A robot's forearm joins its roll joint to its wrist, and four wires run through it. Measure from the roll joint's flange face: that flange is 96 mm across, with a 74 mm spigot, screw heads reaching 6 mm into the forearm, sixteen M3 screws on an 82 mm circle that reach 5.4 mm deep, and two 3 mm keys, 6 mm long along the radius, that reach 1.5 mm deep on the same circle. Looking at the forearm's face and counting anticlockwise, the keys lie at 0° and 160°, and the screws every 20° from 14.5°, with none at 154.5° and 354.5°. At 278 mm the forearm ends over the wrist's neck, which is 67.9 mm across for 11 mm from its root, then 66.9 mm to its tip at 16 mm, with an O-ring 14 mm from the root. Eight M3 countersunk screws sit 8.5 mm from that end, under an 18 mm band on a 73 mm seat. The joints can bend and twist it with 120 N m each, in coolant spray. Make 600 a year.

Two very different ends have to grow out of one light tube. I turn it from thick 6061-T6 tube, mill the keyways, drill the screw rows in a jig and anodise it.

At the roll joint it keeps the full 96 mm for the first 12 mm. This makes a solid ring round the 74 mm bore, in which the M3 holes, drilled 7.9 mm deep, stay closed. It then flares down to 75 mm outside and 66 mm inside.

That 4.5 mm wall sees 120,000 × 37.5 / 622,000 = 7.2 MPa in bending. The thinnest place is the wrist's screw row, with 2.5 mm of wall. Twisting gives under 10 MPa there, even with the holes taken off, but only 0.6 mm of metal is left under each countersink.

Past those screws the bore narrows over a cone to the O-ring's seat, so the ring isn't cut by the holes on its way in.

The part in FreeCAD (millimetres):

```python
"""Forearm."""

import math
import FreeCAD as App
import Part
from FreeCAD import Vector

FOREARM = 390
KEY_PRESS = 0.025  # a side: a link's keyways are this much narrower than its h9 keys, which nothing else keeps in
EDGE, LEAD_IN = 0.3, 0.5
PITCH = {2: 0.4, 2.5: 0.45, 3: 0.5, 4: 0.7, 6: 1, 8: 1, 16: 1.5}
CLEAR = {2: 2.4, 2.5: 2.9, 3: 3.4, 4: 4.5, 8: 9}
CAPTIVE = {3: (6, 0.6), 4: (8, 0.8)}  # ISO 10673 type S, the hardened washer that is captive under such a head: across, thick
SUNK_HEAD = 2.24  # ISO 10642: head over thread diameter
TAP_LEAD, RUN_OUT = 2, 3  # pitches of thread past a screw's tip, and of drilled hole under that
FLANGE = 4
BORE_CONE = 20
BAND_WIDTH, NECK, NECK_SCREW_AT, SCREW_SINK = 18, 16, 8.5, 0.25
NECK_GUIDE = 11
NECK_STEP = 0.5


class Size:
    """One joint size: its named sizes, and those that follow from them."""

    def __init__(self, r, port_z, port, band, gear_r, bolt, pilot_r, seam_places, seam_start, twist, key_angles, seam_key, seam_screw, neck_r, neck_screws):
        self.r, self.port_z, self.port = r, port_z, port
        self.bolt = bolt
        self.pilot_r = pilot_r
        self.seam_places, self.seam_start, self.twist = seam_places, seam_start, twist
        self.key_angles, self.seam_key = key_angles, seam_key
        self.seam_screw = seam_screw
        self.neck_r, self.neck_screws = neck_r, neck_screws
        self.seam_r = (pilot_r + gear_r) / 2
        self.neck_seal_r = neck_r - NECK_STEP
        self.sleeve_r = r - band


MEDIUM = Size(
    r=48, port_z=64, port=61, band=1.5,
    # the inside
    gear_r=45, bolt=3, pilot_r=37,
    seam_places=18, seam_start=-5.5, twist=9, key_angles=(0, 160), seam_key=(3, 6),
    seam_screw=10, neck_r=43.5, neck_screws=12)
SMALL = Size(
    r=38, port_z=50, port=48, band=1.5,
    # the inside
    gear_r=35, bolt=3, pilot_r=27,
    seam_places=8, seam_start=-23.5, twist=12, key_angles=(7,), seam_key=(3, 6),
    seam_screw=10, neck_r=34, neck_screws=8)
FORE_TUBE = FOREARM - MEDIUM.port_z - SMALL.port
FORE_R, FORE_FLARE = 37.5, ((15, 10), (33, 28))
FORE_BORE_R = 33


def polar(radius, angle):
    return radius * math.cos(math.radians(angle)), radius * math.sin(math.radians(angle))


def at_angles(radius, angles):
    return [polar(radius, angle) for angle in angles]


def spaced(count, start=0):
    return [start + 360 * k / count for k in range(count)]


def about_z(angle):
    return App.Placement(Vector(0, 0, 0), App.Rotation(Vector(0, 0, 1), angle))


def seam_angles(j):
    """A key takes the place of a screw that would stand beside it. Two keys are not quite opposite, so that the seam goes together one way only."""
    return [angle for angle in spaced(j.seam_places, j.seam_start) if all(abs(angle - key) > j.twist for key in j.key_angles)]


def seam_holes(j):
    return at_angles(j.seam_r, seam_angles(j))


def key_places(j):
    """The middle of each key, in the parting face; its length lies along the radius."""
    return [about_z(angle) * App.Placement(Vector(j.seam_r, 0, 0), App.Rotation()) for angle in j.key_angles]


def key_sketch(j, press=0):
    width, length = j.seam_key
    radius = width / 2 - press
    x = length / 2 - radius
    return Part.Face(Part.Wire([
        Part.LineSegment(Vector(-x, -radius, 0), Vector(x, -radius, 0)).toShape(),
        Part.Arc(Vector(x, -radius, 0), Vector(x + radius, 0, 0), Vector(x, radius, 0)).toShape(),
        Part.LineSegment(Vector(x, radius, 0), Vector(-x, radius, 0)).toShape(),
        Part.Arc(Vector(-x, radius, 0), Vector(-x - radius, 0, 0), Vector(-x, -radius, 0)).toShape()]))


def cone(rise, angle):
    """Length of a lead-in."""
    return rise / math.tan(math.radians(angle))


def tapped(thread, engaged):
    return engaged + TAP_LEAD * PITCH[thread]


def seam_thread(j):
    return tapped(j.bolt, j.seam_screw - FLANGE - CAPTIVE[j.bolt][1])


def drilled(thread, depth):
    return depth + RUN_OUT * PITCH[thread]


def from_above(points, z):
    return [App.Placement(Vector(x, y, z), App.Rotation()) for x, y in points]


def round_about(radius, count, z):
    """Places on a cylinder, each looking outward."""
    return [about_z(angle) * sideways(radius, z) for angle in spaced(count, 180 / count)]


def half_section(outline):
    """A face through (r, z) corners; a third number is the corner's chamfer, or its radius if negative."""
    points = [Vector(corner[0], 0, corner[1]) for corner in outline]
    corners = []  # where each corner starts and ends, and the edge between
    for k, corner in enumerate(outline):
        point = points[k]
        if len(corner) < 3:
            corners.append((point, point, None))
            continue
        size = corner[2]
        back = (points[k - 1] - point).normalize()
        ahead = (points[(k + 1) % len(points)] - point).normalize()
        if size > 0:
            start, end = point + back * size, point + ahead * size
            edge = Part.LineSegment(start, end).toShape()
        else:
            radius, half = -size, back.getAngle(ahead) / 2
            reach = radius / math.tan(half)
            start, end = point + back * reach, point + ahead * reach
            middle = point + (back + ahead).normalize() * (radius / math.sin(half) - radius)
            edge = Part.Arc(start, middle, end).toShape()
        corners.append((start, end, edge))
    edges = []
    for k, (start, end, edge) in enumerate(corners):
        edges.append(Part.LineSegment(corners[k - 1][1], start).toShape())
        if edge:
            edges.append(edge)
    return Part.Face(Part.Wire(edges))


def bore(shape, places, diameter, depth):
    drill = Part.makeCylinder(diameter / 2, depth, Vector(0, 0, -depth))
    return shape.cut([drill.transformed(place.toMatrix()) for place in places])


def tap(shape, places, thread, depth):
    shape = bore(shape, places, thread, depth)
    return bore(shape, places, thread - PITCH[thread], drilled(thread, depth))


def seam_face(shape, j, face):
    """In the link that carries a joint's output flange: holes for the seam screws, and keyways whose flanks grip the DIN 6885 keys."""
    shape = tap(shape, [face * place for place in from_above(seam_holes(j), 0)], j.bolt, seam_thread(j))
    depth = j.seam_key[0] / 2
    key = key_sketch(j, press=KEY_PRESS).translated(Vector(0, 0, -depth)).extrude(Vector(0, 0, 2 * depth))
    return shape.cut([key.transformed((face * place).toMatrix()) for place in key_places(j)])


def sideways(radius, z):
    """A place on +x that looks outward."""
    return App.Placement(Vector(radius, 0, z), App.Rotation(Vector(0, 1, 0), 90))


def turned(outline):
    return half_section(outline).revolve(Vector(0, 0, 0), Vector(0, 0, 1), 360)


def sleeve_bore(j):
    """From a tube's end inward: past the screw holes a cone leads to the bore on which the neck's O-ring seals."""
    start = NECK_GUIDE + 0.2
    return [(j.neck_r, 0, LEAD_IN), (j.neck_r, start), (j.neck_seal_r, start + cone(NECK_STEP, BORE_CONE))]


def sleeve_end(j, length, outer, bore_r):
    """The end of a tube that goes over a housing's neck, under the band."""
    return [
        (outer, length - BAND_WIDTH, 0.2), (j.sleeve_r, length - BAND_WIDTH), (j.sleeve_r, length, EDGE), *[(r, length - z, *edge) for r, z, *edge in sleeve_bore(j)],
        (j.neck_seal_r, length - NECK - 1), (bore_r, length - NECK - 2)]


def forearm_outline():
    (low, low_radius), (high, high_radius) = FORE_FLARE
    return [
        (MEDIUM.pilot_r, 0, LEAD_IN), (MEDIUM.r, 0, EDGE), (MEDIUM.r, low, -low_radius), (FORE_R, high, -high_radius),
        *sleeve_end(SMALL, FORE_TUBE, FORE_R, FORE_BORE_R), (FORE_BORE_R, high - 3), (MEDIUM.pilot_r, low + 5)]


def sleeve_screws(j, z):
    return round_about(j.sleeve_r - SCREW_SINK, j.neck_screws, z)


def countersink(shape, j, places):
    head, hole, through = SUNK_HEAD * j.bolt / 2, CLEAR[j.bolt] / 2, j.neck_r - j.sleeve_r - 1
    cutter = turned([(0, through), (hole, through), (hole, hole - head), (head + 1, 1), (0, 1)])
    return shape.cut([cutter.transformed(place.toMatrix()) for place in places])


FOREARM_FACE = App.Placement(Vector(0, 0, 0), App.Rotation(Vector(1, 0, 0), 180))

tube = turned(forearm_outline())
tube = seam_face(tube, MEDIUM, FOREARM_FACE)
tube = countersink(tube, SMALL, sleeve_screws(SMALL, FORE_TUBE - NECK_SCREW_AT))

result = tube
Part.show(result)
```
